In a clockwork walker, each leg rocks the arm on its side through a small pin. Datum: the outer face of the leg link, on the pin's axis.

- The link is 1.0 mm steel with a 1.45 hole. The pin must stay fixed in it for life.
- A slotted crank, 0.8 thick, runs from 0.4 to 1.2 outside the datum. Its slot is 2.15 wide.
- The pin slides along the slot, between 3.5 and 7.5 from the crank's shaft, about 0.8 times a second. It must not drop out if the crank shifts by a few tenths.
- The arm slips on its shaft at 5 N mm, so the slot can push with at most 5/3.5 = 1.4 N.
- Behind the link there is 1.8 of room.
- Greased once at assembly.
- 60,000 a year.

Sixty thousand small two-step pins a year are a job for heading from wire: no chips, and a few strokes each. C10C heads well and its tail can still be peened.

The working end is 2 mm across, 0.15 less than the slot, so it slides without much lost motion. It is 2.2 mm long and ends 1.0 mm beyond the crank, ample for any sideways shift.

The tail is 1.4 mm across and goes through the link's hole. The step between the two diameters seats on the link's face, and the tail is peened over behind to a head 2.1 mm wide and 0.4 high. That uses less than a quarter of the room there.

Strength is no issue. 1.4 N at the crank's far face, 1.2 mm out, bends the tail with 1.7 N mm, or about 6 MPa. Sizes are set by handling and by the slot.

The part in OpenSCAD (millimetres):

```openscad
// Arm pin, with its tail peened. Origin: the outer face of the leg link, on the pin's axis. The tail points to +z, into the link; outside is -z.

$fn = 96;

ARM_PIN_D = 2;
ARM_PIN_L = 2.2;
ARM_PIN_TAIL = 1.4;
LINK_T = 1;
PEEN_H = 0.4;
END_CHAMFER = 0.15;

PEEN_SPREAD = 1.5;

body_r = ARM_PIN_D / 2;
tail_r = ARM_PIN_TAIL / 2;
peen_r = tail_r * PEEN_SPREAD;
top = LINK_T + PEEN_H;

// The half section, chamfered at both ends.
rotate_extrude()
    polygon([
        [0, -ARM_PIN_L],
        [body_r - END_CHAMFER, -ARM_PIN_L],
        [body_r, -ARM_PIN_L + END_CHAMFER],
        [body_r, 0],
        [tail_r, 0],
        [tail_r, LINK_T],
        [peen_r, LINK_T],
        [peen_r, top - END_CHAMFER],
        [peen_r - END_CHAMFER, top],
        [0, top]
    ]);
```
